Design the holder for a track roller that rides on a cam and pushes a spring-loaded plunger.

- Roller: 47 outside, 17 bore, 21 wide over its inner ring, on a plain 17 mm pin that must be locked against sliding and turning.
- Plunger: 25 in diameter. Its end face lies 46 mm above the roller's axis and has a central M8 thread, 16 deep, and two 4 mm dowel holes on a 17 circle, in line square to the pin.
- Force: up to 8.2 kN from roller to plunger, with the roller kept square to the cam.
- Below the roller's axis the cam's surface starts at 23.5 mm.
- On one side of the cam lies the reducer. From 12 mm beside the roller's middle its housing comes up to 13.5 mm below the roller's axis, and from 18 mm its screw heads stand higher than that axis.
- The assembly passes through an 84 mm bore.
- Greased, enclosed space; 120 a year.

With 8.2 kN on a 17 mm pin, I want steel: a C45 block, 34 × 30 × 58 mm, milled and blackened.

A 21.4 slot takes the roller with 0.4 mm of play and leaves two 6.3 mm cheeks. Pressure under the pin is 8200 / (2 × 17 × 6.3) = 38 MPa, easy for C45. The cheeks end 12 mm below the pin's axis, well clear of the cam, but only 1.5 mm above the reducer's housing. The width of 34 mm leaves 1 mm to the reducer's screw heads, so neither size may grow. The slot's floor is 26 mm above that axis, so the roller has 2.5 mm of room.

The M8 screw goes up from inside the slot, its head sunk in a 14 mm counterbore with 11 mm of steel under it. It must therefore go in before the roller. Two 4 mm dowels, half in the fork, stop it turning on that single screw. An M3 set screw in each cheek locks the pin.

The model, in FreeCAD:

```python
"""Roller fork."""

import math
import FreeCAD as App
import Part
from FreeCAD import Vector

CLEAR = {3: 3.4, 4: 4.5, 5: 5.5, 6: 6.6, 8: 9, 10: 11, 12: 13.5}


def circlet(pcd, count, start=0):
    """A circle of screws or, as here, of dowels."""
    return [polar(pcd / 2, start + k * 360 / count) for k in range(count)]


def polar(r, degrees):
    return r * math.cos(math.radians(degrees)), r * math.sin(math.radians(degrees))


ROLLER_BORE = 17
ROLLER_W = 21
FORK_W, FORK_T, FORK_BELOW, FORK_ABOVE, FORK_SLOT = 34, 30, 12, 46, 26
FORK_PIN, FORK_PINS = (4, 12), circlet(17, 2, 90)
RIGHT = Vector(1, 0, 0)
BACK = Vector(0, 1, 0)


def about(size, middle=0):
    return middle - size / 2, middle + size / 2


def rod(d, z0, z1):
    """A cylinder along z."""
    return Part.makeCylinder(d / 2, z1 - z0, Vector(0, 0, z0))


def block(xs, ys, zs):
    """A box between the given bounds."""
    return Part.makeBox(xs[1] - xs[0], ys[1] - ys[0], zs[1] - zs[0], Vector(xs[0], ys[0], zs[0]))


def reamed(points, z, d, depth):
    """Blind dowel holes.  The drill goes on 1 mm past the reamer."""
    tip = 0.18 * d
    drill = d - 0.2
    cutter = rod(d, -depth, 0).multiFuse([
        rod(drill, -depth - 1, -depth),
        Part.makeCone(0, drill / 2, tip, Vector(0, 0, -depth - 1 - tip)),
    ])
    return [cutter.translated(Vector(x, y, z)) for x, y in points]


FORK_GAP, FORK_COUNTERBORE = ROLLER_W + 0.4, (14, 9)
PIN_SCREWS = [Vector(x, -FORK_T / 2, 0) for x in about((FORK_W + FORK_GAP) / 2)]

fork = block(about(FORK_W), about(FORK_T), (-FORK_BELOW, FORK_ABOVE))
fork = fork.cut(block(about(FORK_GAP), about(FORK_T), (-FORK_BELOW, FORK_SLOT)))
fork = fork.cut(Part.makeCylinder(ROLLER_BORE / 2, FORK_W, Vector(-FORK_W / 2, 0, 0), RIGHT))
for point in PIN_SCREWS:
    fork = fork.cut(Part.makeCylinder(3 / 2, FORK_T / 2, point, BACK))
fork = fork.cut(rod(CLEAR[8], FORK_SLOT, FORK_ABOVE))
fork = fork.cut(rod(FORK_COUNTERBORE[0], FORK_SLOT, FORK_SLOT + FORK_COUNTERBORE[1]))
for cutter in reamed(FORK_PINS, FORK_ABOVE, FORK_PIN[0], FORK_PIN[1] / 2):
    fork = fork.cut(cutter)

result = fork.removeSplitter()
Part.show(result)
```
